A toy's remote runs on two AA cells, and each cell end needs a contact that brings its current up to the circuit board. There are four to a remote, 400,000 a year, all alike. Heights from the cell's axis, in mm.
- The contact stands against the flat end wall of the cell box, in a recess 8.4 wide whose roof is at 7.3.
- Above the roof, a 1 x 2 slot leads to the board, which lies from 8.9 to 10.1 and has a 2 mm hole for soldering. A rubber key mat lies flat on the board, so nothing may stand above it.
- It meets either the cell's 5.1 mm plus button or a 4.5 mm coil spring, which is soldered to it. The spring presses with 3.3 to 5 N.
- Current up to 40 mA. Cells may leak, and the joint must still take solder after months in stock.

The box's wall backs the contact and a separate spring gives the pressure, so the contact itself needs no spring and no bend. That makes it a flat blank, punched from strip in one stroke, which is as cheap as such a part gets.

I use 0.3 mm brass C260. It conducts and solders well, and it takes little of the box's length. Nickel plating, put on in a barrel after blanking, covers the cut edges too, against leaking cells and against tarnish before soldering. Nickel grows a thin oxide of its own in stock, which plain rosin doesn't lift, so the tab and the spring are soldered with an activated flux.

The plate is 8 mm wide and runs from 4.2 below the cell's axis to 7.2 above it. The plus button reaches 2.55 from the axis, so it stays on the plate even if the cell sits a millimetre low. At the top the blank narrows to a 1.6 tab, which passes the slot and fits the 2 mm hole. The tab ends at 10.0, 0.1 below the board's top, so it can't lift the mat. The blank is symmetrical and can't be fitted wrong way round.

CAD program (build123d, mm):

```python
"""Cell contact. x runs up the plate to the tab that is soldered in the board; x = 0 lies 1.3 above the cell's axis"""

from build123d import *

REMOTE_BOARD_Z = 7.6
REMOTE_BOARD = 1.2
POCKET_ROOF = 6
CONTACT_T = 0.3
CONTACT_W = 8
CONTACT_FOOT = -5.5
TAB_W = 1.6
MAT_Z = REMOTE_BOARD_Z + REMOTE_BOARD
CONTACT_HALF = [(CONTACT_FOOT, CONTACT_W / 2), (POCKET_ROOF - 0.1, CONTACT_W / 2), (POCKET_ROOF - 0.1, TAB_W / 2), (MAT_Z - 0.1, TAB_W / 2)]
CONTACT_OUTLINE = [(x, -y) for x, y in CONTACT_HALF] + CONTACT_HALF[::-1]

with BuildPart() as contact:
    with BuildSketch():
        Polygon(*CONTACT_OUTLINE, align=None)
    extrude(amount=CONTACT_T)

result = contact.part
```
